On the lower end of each lifting screw in a pallet robot sits a keyed pinion, and this piece keeps it from dropping off. The pinion has a 17 mm bore and a flat lower face out to its tooth roots at 52.5 mm diameter. The screw's shaft ends 1 mm inside that face and has an M6 thread in its centre. The base plate lies 16 mm below the pinion's face, and the fixing's head has to fit in there too. The joint carries the clamping force and the pinion's weight, turns at 150 rpm and sits in greasy surroundings. Quantity: 120 a year.

A standard M6 washer is 12 mm across and would fall into the 17 mm bore, so I make a plain disc, laser-cut from S355, with a 6.6 mm hole for an M6 screw.

At 25 mm diameter it laps the pinion's face by 4 mm, except at the keyway, and stays well inside the tooth roots. Because the shaft ends 1 mm short, the disc presses on the pinion and not on the shaft, and the screw clamps it without play.

It is 4 mm thick, to bridge the bore under the screw's head. With a 6 mm head the stack is 10 mm high, which leaves 6 mm to the base plate.

The part in build123d (millimetres):

```python
"""Pinion disc."""

from build123d import *

CLEAR = {3: 3.4, 4: 4.5, 5: 5.5, 6: 6.6, 8: 9, 10: 11}  # ISO 273 clearance holes
PINION_DISC_D = 25
PINION_DISC_T = 4
CUT = Mode.SUBTRACT


def holes(d, places):
    """Round holes in a sketch."""
    with Locations(*places):
        Circle(d / 2, mode=CUT)


d = PINION_DISC_D
t = PINION_DISC_T
bore = CLEAR[6]

with BuildPart() as disc:
    with BuildSketch():
        Circle(d / 2)
        holes(bore, [(0, 0)])
    extrude(amount=t)

result = disc.part
```
